Lever on top of a drone's elevon, through which a pushrod turns it.

1. The elevon turns ±30° about a 2.5 mm pin at y = -99, z = 18.5 (y aft, z up).
2. The rod's clevis joins at y = -88, z = 49. It comes from the front, its gap is 2.4 mm wide and 9.5 mm deep from the bolt, and its stainless steel bolt has a plain 2 mm shank.
3. The elevon's top lies at z = 24 here. Below that it is printed nylon, which can be slotted to suit and glued; the hinge pin must stay clear.
4. A stalled servo puts 147 N on the rod with the elevon level, and up to 173 N at full throw.
5. Play in the link shows up directly as play in the steering.
6. It works in salt water and air by turns. We need 80 a year.

All the force lies in one plane, so a flat plate will do, and a laser cuts it without tooling. I take 2 mm 5052, which stands up to salt water bare. In the 2.4 mm clevis it has 0.4 mm of side room.

The bolt is 25 mm above the elevon's top. At full throw 173 N acts on 25 x cos 30° = 21.7 mm, which makes 3,750 N mm at the root. There the plate is 16 mm wide: 3,750 / (2 x 16² / 6) = 44 MPa, and the force along the plate adds 3, in all about a quarter of yield. The foot goes on down to z = 11, which gives 13 mm of depth for the glue. Its front edge at y = -95 clears the hinge pin by 2.75 mm.

Above, the plate narrows to a rounded eye that turns freely inside the clevis. The hole is reamed to 2.03 for the 2 mm shank, because a laser-cut hole would add play. The stainless bolt is the weak spot: in salt water it makes the bare aluminium round it corrode, which widens the hole. So the bolt goes in with waterproof grease, and the joint is rinsed with fresh water after each use in the sea and checked for play.

The part in build123d (millimetres):

```python
"""Horn, drawn flat: x here is the brief's y (aft), y is the brief's z (up), and the thickness runs along z."""

from build123d import *

PLATE = 2
LINK_BORE = 2.03
LINK_Z = 49
HORN_Y = -88
HORN_FOOT = (-95, -79, 11)
CUT = Mode.SUBTRACT

front, rear, bottom = HORN_FOOT
with BuildPart() as horn:
    with BuildSketch() as outline:
        Polygon((front, bottom), (rear, bottom), (rear, LINK_Z - 5), (HORN_Y - 2, LINK_Z + 7), (front, LINK_Z - 10), align=None)
        fillet(outline.vertices().sort_by(Axis.Y)[-3:], 3.4)
        with Locations((HORN_Y, LINK_Z)):
            Circle(LINK_BORE / 2, mode=CUT)
    extrude(amount=PLATE)

result = horn.part
```
